Once an hour a flip clock must hold back one falling flap for some minutes and then drop it at the exact moment. A pushrod, 2.4 mm across, gives the motion: it moves 1.4 mm outward, and this part must spring back and return it. Datum is the 2 mm tapping screw on the face of a fixed post, with 1.2 mm locating pips 3.4 mm ahead of and behind the screw. The rod's end lies 26.5 mm ahead, 0.8 mm below the post's face at rest, flush with the end of its fixed guide, 4.8 mm across, on which this part then bears; the flap, pressing with less than 0.01 N, leans forward onto a stop 43 mm ahead. The flap's side edge is 3.5 mm out from the post's face but can float in to 3.1 mm, so the stop must clear it at rest and overlap it by at least 1 mm when pushed; 50,000 a year, indoors.

A single leaf can be stop, lever and return spring at once. The rod pushes it partway along, so the hook at its end moves further than the rod's 1.4 mm.

It is stamped from 0.15 mm spring stainless 301, which needs no plating. The 5 mm wide head has holes for the screw and both pips, which aim the leaf. The tail is 2.6 mm wide and bends 2 degrees inward to meet the rod. At its end it turns out by 92 degrees into a hook, which stands no more than about 2.5 mm out at rest, clear of the flap's 3.1 mm.

To keep pressing at rest, the root is bent 3 degrees further than it sits. With the rod's stroke that makes about 2.5 mm of deflection over 21 mm, or 3 × 190,000 × 0.15 × 2.5 / (2 × 21²) = 240 MPa, low for hard 301 that works hourly. The hook's overlap when pushed, an estimated 1.5 mm, should be checked on samples.

CAD program (FreeCAD, mm):

```python
"""Catch leaf, drawn as it sits at rest; it is made with the root bent 5 degrees inward, not 2."""

import math

import FreeCAD as App
import Part
from FreeCAD import Vector

SMALL_CLEAR = 2.2
STRIP_R = 6
LEAF_T, LEAF_W, LEAF_ROOT = 0.15, 2.6, 5.5
LEAF_PIPS, LEAF_PIP_D = (-3.4, 3.4), 1.2  # a pip on each side of the screw aims the leaf
LEAF_HOLES = [(0, 0, SMALL_CLEAR), *[(0, y, LEAF_PIP_D + 0.05) for y in LEAF_PIPS]]
LEAF = [(2.5, -5, 1), (2.5, 4, 1), (LEAF_W / 2, 4.8, 0.5), (LEAF_W / 2, LEAF_ROOT, 0)]
CATCH_BENDS = [(-2, 36.6), (92, 2.3)]


def mirrored(half):
    return half + [(-x, y, r) for x, y, r in reversed(half)]


def nearest_edge(shape, point):
    return min(shape.Edges, key=lambda edge: edge.CenterOfMass.distanceToPoint(point))


def flat_head(corners, t):
    """A flat plate from corners (x, y, radius)."""
    points = [Vector(x, y, 0) for x, y, r in corners]
    head = Part.Face(Part.makePolygon(points + points[:1])).extrude(Vector(0, 0, t))
    for x, y, r in corners:
        if r:
            head = head.makeFillet(r, [nearest_edge(head, Vector(x, y, t / 2))])
    return head


def tip_radius(bends):
    return min(bends[-1][1] / 2, 0.5)


def spring_strip(half, t, holes, bends):
    """A flat head with holes (x, y, d), and a tail along y that is bent at a radius of STRIP_R thicknesses."""
    width, start = 2 * half[-1][0], half[-1][1]
    strip = flat_head(mirrored(half), t)
    for x, y, d in holes:
        strip = strip.cut(Part.makeCylinder(d / 2, t, Vector(x, y, 0)))

    corners = [(-width / 2, 0), (width / 2, 0), (width / 2, t), (-width / 2, t), (-width / 2, 0)]
    section = Part.Face(Part.makePolygon([Vector(x, start, z) for x, z in corners]))
    end, heading = Vector(0, start, t / 2), 0
    tail = []
    for angle, straight in bends:
        r = math.copysign((STRIP_R + 0.5) * t, angle)
        axis = Vector(math.copysign(1, angle), 0, 0)
        centre = end + Vector(0, -r * math.sin(heading), r * math.cos(heading))
        tail.append(section.revolve(centre, axis, abs(angle)))
        section.rotate(centre, axis, abs(angle))
        heading += math.radians(angle)
        end = centre + Vector(0, r * math.sin(heading), -r * math.cos(heading))

        run = Vector(0, straight * math.cos(heading), straight * math.sin(heading))
        tail.append(section.extrude(run))
        section.translate(run)
        end = end + run

    strip = strip.multiFuse(tail).removeSplitter()
    tip = [nearest_edge(strip, end + Vector(x, 0, 0)) for x in (-width / 2, width / 2)]
    return strip.makeFillet(tip_radius(bends), tip)


CATCH_LEAF = LEAF, LEAF_T, LEAF_HOLES, CATCH_BENDS

result = spring_strip(*CATCH_LEAF)
Part.show(result)
```
